This is the earthed box behind a drive tray's front. Datum, mm: x centreline, y rear face, z mid-height.

- Pan floor: top at z -13.2, x ±40, forward to y -12.
- Rail studs: 3.2 thick, x ±47.4, z 2.7, up to 300 N.
- Bezel: plugs in to y -0.6, filling x -52.6 to 52.0, z ±12.4. Screws, 2.2, at (-20.6, 8) and (42.6, 0).
- Handle lugs: swing at top and bottom right of x 43, in front of the bezel's stop walls, and reach back to y -5.5 only at x 49.5. The stop walls stand out to z ±12.9; their rear edge slants from x 42, y -10.2 to x 46.4, y -5.1 and goes no further back.
- Catch spring: 4 inside, 7 N, at (-40.4, 0).
- Light pipes: pass outside x -50, within z ±3.6.
- Spring strips, hooked on odd segments (sides' rear: even), from y -1.7 forward: top, 11 at 8.2 pitch about x -6.3, span 13; sides, 5 at 3.3 about z 0, span 9.
- Bay walls x -54.5 and 53.6; next tray z 14.5.

Air 0.55 l/s, holes 6 at most. 300,000 a year.

Galvanised steel, 0.6 thick, cut and bent in a progressive die: it conducts at every contact without plating afterwards.

The back plate carries 35 hexagons, 4.3 across flats and 4.97 across corners, so they stay under the 6 mm limit. At 5.2 pitch the pattern is 68% open, and its 560 mm² pass the air at about 1 m/s.

Four flanges point forward round the bezel's plug. The top and bottom ones are 16.2 deep and cut back on the right for the handle's lugs and their stop walls. Where the strips hook on, slots through the bends take the rear hooks. The front edges of the top and side flanges alternate between notches for hooks and teeth 1.5 longer, on which the unhooked segments rest.

A dimple, 0.8 high and 2 wide at its top, centres the catch spring. The stud holes are 3.4, for 3.2 studs that swell when peened.

The model, in FreeCAD:

```python
"""Cage."""

import FreeCAD as App
import Part
from FreeCAD import Vector
from math import cos, radians, sin, tan

SHEET = 0.6
BEND_R = 0.5
BEND = BEND_R + SHEET
RIGHT_FACE = 52.8
STUD_X = 47.4
STUD_Z = 16.5
STUD_HOLE = 3.4
CAGE_H, CAGE_D, LEFT_FACE = 13.2, 16.2, 53.4
SIDE_H = 8  # the side flanges end short of the shields' flaps, which sink past them
MID = SHEET + CAGE_H
CAGE_LEFT, CAGE_RIGHT = -51.4, 51.3
LUG_NOTCH = [(41.2, CAGE_D, 0.4), (41.2, 10.4, 1), (46.2, 4.7, 1), (CAGE_RIGHT, 4.7, 0.4), (CAGE_RIGHT, 0)]
HOOK_SLOT, RELIEF, TOOTH = 1.7, 0.4, 1.5
TOOTH_SLIT, TOOTH_SLIT_X = (0.8, 2 * TOOTH), 2.2
PIPE_WINDOW = (-50, 3.6)  # inner edge, half height
HEX_AF, HEX_PITCH, HEX_X = 4.3, 5.2, -15.5
HEXES = [(HEX_X + i * HEX_PITCH * cos(radians(30)), (j - 1.5 + i % 2 / 2) * HEX_PITCH) for i in range(10) for j in range(4 - i % 2)]
SCREWS = [(-20.6, 8), (42.6, 0)]
SCREW_HOLE = 2.5
STUDS = [(side * STUD_X, STUD_Z - MID) for side in (-1, 1)]
SEAT_D, SEAT_H = 2, 0.8  # dimple that centres the catch spring
TOP = dict(count=11, pitch=8.2, span=6.5, rear=0)
SIDE = dict(count=5, pitch=3.3, span=4.5, rear=1)
TOP_X = -6.3
BUTTON_X = -40.4


def rounded(corners):
    """A face through corners (u, v) or (u, v, radius)."""
    paths = []
    for i, (u, v, *radius) in enumerate(corners):
        corner = Vector(u, 0, v)
        if not radius:
            paths.append([corner])
            continue
        r = radius[0]
        before, after = [
            (Vector(c[0], 0, c[1]) - corner).normalize()
            for c in (corners[i - 1], corners[(i + 1) % len(corners)])
        ]
        half = before.getAngle(after) / 2
        inward = (before + after).normalize()
        reach = r / tan(half)
        paths.append([corner + before * reach, corner + inward * (r / sin(half) - r), corner + after * reach])

    edges = []
    for i, path in enumerate(paths):
        edges.append(Part.LineSegment(paths[i - 1][-1], path[0]).toShape())
        if len(path) == 3:
            edges.append(Part.Arc(*path).toShape())
    return Part.Face(Part.Wire(edges))


def mirrored(half):
    """The whole outline, from its half at v > 0."""
    return half + [(u, -v, *r) for u, v, *r in reversed(half)]


def flange(outline, plane):
    """Sheet that is bent up along x, with its outer face at y = 0 and its base toward +y; outline is (x, height)."""
    profile = rounded([(BEND + 1, 0), (0, 0, BEND), (0, 20), (SHEET, 20), (SHEET, SHEET, BEND_R), (BEND + 1, SHEET)])
    profile = profile.rotated(Vector(0, 0, 0), Vector(0, 0, 1), 90)
    sheet = profile.translated(Vector(-200, 0, 0)).extrude(Vector(400, 0, 0))
    blank = rounded(outline).translated(Vector(0, BEND, 0)).extrude(Vector(0, -2 * BEND, 0))
    bent = sheet.common(blank)
    bent.Placement = plane
    return bent


def segments(shield, centre=0):
    """The middles of a shield's segments; along each edge, hooks and feet take turns, and the front begins with a hook."""
    return [centre + (i - (shield["count"] - 1) / 2) * shield["pitch"] for i in range(shield["count"])]


def teeth(shield, centre=0):
    """A flange's front edge under a shield, as (along, depth): notches for the hooks, teeth for the feet."""
    depth, half = HOOK_SLOT + 2 * shield["span"], shield["pitch"] / 2
    return [corner for u in segments(shield, centre)[1::2]
            for corner in ((u - half, depth, 0.3), (u - half, depth + TOOTH, 0.3), (u + half, depth + TOOTH, 0.3), (u + half, depth, 0.3))]


def slot(x, z, width, height):
    """Cutter for a rectangular slot around (x, z), from the back."""
    return Part.makeBox(width, HOOK_SLOT, height, Vector(x - width / 2, -HOOK_SLOT, z - height / 2))


def hexagon(x, z):
    """Cutter for a hexagonal hole, with corners along x."""
    r = HEX_AF / cos(radians(30)) / 2
    points = [Vector(x + r * cos(radians(60 * i)), 0, z + r * sin(radians(60 * i))) for i in range(6)]
    return Part.Face(Part.makePolygon(points + points[:1])).extrude(Vector(0, -HOOK_SLOT, 0))


def hole(x, z, diameter):
    """Cutter for a round hole."""
    return Part.makeCylinder(diameter / 2, HOOK_SLOT, Vector(x, 0, z), Vector(0, -1, 0))


TOP_EDGE, SIDE_EDGE, LAST_TOOTH = CAGE_D - TOOTH, HOOK_SLOT + 2 * SIDE["span"], TOP_X + TOP["count"] * TOP["pitch"] / 2
TOP_FLANGE = [(CAGE_LEFT, 0), (CAGE_LEFT, TOP_EDGE, 0.4), *teeth(TOP, TOP_X), (LAST_TOOTH, TOP_EDGE, 0.3), (LAST_TOOTH, CAGE_D, 0.3), *LUG_NOTCH]
BOTTOM_FLANGE = [(CAGE_LEFT, 0), (CAGE_LEFT, CAGE_D, 1), *LUG_NOTCH]
SIDE_FLANGE = [(-SIDE_H, 0), (-SIDE_H, SIDE_EDGE, 0.5), *teeth(SIDE), (SIDE_H, SIDE_EDGE, 0.5), (SIDE_H, 0)]
TOOTH_SLITS = [(x + way * TOOTH_SLIT_X, CAGE_D) for x in segments(TOP, TOP_X)[5:8:2] for way in (-1, 1)]

left, right, high = BEND - LEFT_FACE, RIGHT_FACE - BEND, CAGE_H - BEND
back = mirrored([(left, SIDE_H), (CAGE_LEFT, SIDE_H), (CAGE_LEFT, high), (CAGE_RIGHT, high), (CAGE_RIGHT, SIDE_H), (right, SIDE_H)])
cage = rounded(back).extrude(Vector(0, -SHEET, 0))

top_plane = App.Placement(
    Vector(0, 0, CAGE_H), App.Rotation(Vector(-1, 0, 0), Vector(0, 0, -1), Vector(0, -1, 0), "ZXY"))
bottom_plane = App.Placement(
    Vector(0, 0, -CAGE_H), App.Rotation(Vector(1, 0, 0), Vector(0, 0, 1), Vector(0, -1, 0), "ZXY"))
cage = cage.fuse(flange([(-x, *rest) for x, *rest in TOP_FLANGE], top_plane))
cage = cage.fuse(flange(BOTTOM_FLANGE, bottom_plane))
for x, side in ((-LEFT_FACE, -1), (RIGHT_FACE, 1)):
    side_plane = App.Placement(
        Vector(x, 0, 0), App.Rotation(Vector(0, 0, side), Vector(-side, 0, 0), Vector(0, -1, 0), "ZXY"))
    cage = cage.fuse(flange(SIDE_FLANGE, side_plane))
cage = cage.removeSplitter()

# slots through the bends for the shields' rear hooks and the pipes
cage = cage.cut([slot(x, CAGE_H, TOP["pitch"], 2 * (BEND + RELIEF)) for x in segments(TOP, TOP_X)[TOP["rear"]::2]])
cage = cage.cut([slot(x, z, 2 * (BEND + RELIEF), SIDE["pitch"])
                 for x in (-LEFT_FACE, RIGHT_FACE) for z in segments(SIDE)[SIDE["rear"]::2]])
cage = cage.cut(slot(-LEFT_FACE, 0, 2 * (LEFT_FACE + PIPE_WINDOW[0]), 2 * PIPE_WINDOW[1]))
cage = cage.cut([hexagon(x, z) for x, z in HEXES])
cage = cage.cut([hole(x, z, SCREW_HOLE) for x, z in SCREWS] + [hole(x, z, STUD_HOLE) for x, z in STUDS])

width, length = TOOTH_SLIT
slits = [
    Part.makeBox(width, length, SHEET, Vector(x - width / 2, -depth - length / 2, CAGE_H - SHEET))
    for x, depth in TOOTH_SLITS
]
cage = cage.cut(slits)

boss, dimple = [
    Part.makeCone(SEAT_D / 2 + SEAT_H, SEAT_D / 2, SEAT_H, Vector(BUTTON_X, y, 0), Vector(0, -1, 0))
    for y in (-SHEET, 0)
]
cage = cage.fuse(boss).cut(dimple)

result = cage.removeSplitter()
Part.show(result)
```
